Two needle valves in a dosing head are held shut by coil springs that push on a needle holder. We need the disc that passes the spring's force to the holder, the same piece for both valves, so 600 a year.

Datum: the holder's end face, z = 0, with the spring on the +z side. The holder has a hexagonal head, 12 mm across flats and 13.2 mm over its corners, from z = 0 to 1. Then comes an 8 mm neck up to z = 3.7, and above it the full hexagon again. The holder is already fixed when the disc goes on, so it can only enter from the side, with the spring pressed back.

Springs: one 16 mm inside, 22 mm outside, up to 401 N; the other 15.6 and 20 mm, up to 174 N. The stronger has only 1.4 mm left before it closes solid. With the weaker spring, the disc moves in a 22 mm bore. It must not work loose over millions of strokes.

Entry from the side calls for a slot: 8.2 mm wide, from the rim to the centre. The disc is 2.5 mm thick and slides into the 2.7 mm neck. The spring then presses it over the head, into a hexagonal recess 1 mm deep. It can neither slip out nor turn unless someone lifts it against the spring.

The rim is 21 mm across, inside the 22 mm bore, and a 14.6 mm hub centres either spring. The rim is only 0.8 mm thick, because every tenth is taken from the 1.4 mm that the stronger spring has left.

That makes it a highly stressed piece. As a whole ring, the rim bends with 401 / (π × 14.6) × 2.2 / (0.8²/6) = 180 MPa; the slot may more than double that. I turn it on the end of 42CrMo4 bar, bought hardened and tempered, slot it there, part it off and blacken it. Fatigue is to be tested.

The part in CadQuery (millimetres):

```python
"""Spring keeper."""

import math

import cadquery as cq

HOLDER_AF = 12
HOLDER_HEAD = (13.2, 1)
HOLDER_NECK = (8, 3.7)
KEEPER_D, KEEPER_RIM, KEEPER_HUB, KEEPER_T, KEEPER_PLAY = 21, 0.8, 14.6, 2.5, 0.2  # its hub centres the spring


def keeper_slot():
    width = HOLDER_NECK[0] + KEEPER_PLAY
    return (
        cq.Workplane("XY")
        .center(KEEPER_D / 2, 0)
        .slot2D(KEEPER_D + width, width)
        .extrude(KEEPER_T)
    )


def keeper_recess():
    """The spring presses it over the holder's head, so that the keeper neither slips out nor turns."""
    return (
        cq.Workplane("XY")
        .polygon(6, (HOLDER_AF + KEEPER_PLAY) / math.cos(math.pi / 6))
        .extrude(HOLDER_HEAD[1])
        .edges("|Z")
        .fillet(2)
    )


keeper = (
    cq.Workplane("XY")
    .circle(KEEPER_D / 2)
    .extrude(KEEPER_RIM)
    .faces(">Z")
    .workplane()
    .circle(KEEPER_HUB / 2)
    .extrude(KEEPER_T - KEEPER_RIM)
    .cut(keeper_slot())
    .cut(keeper_recess())
)

result = keeper
```
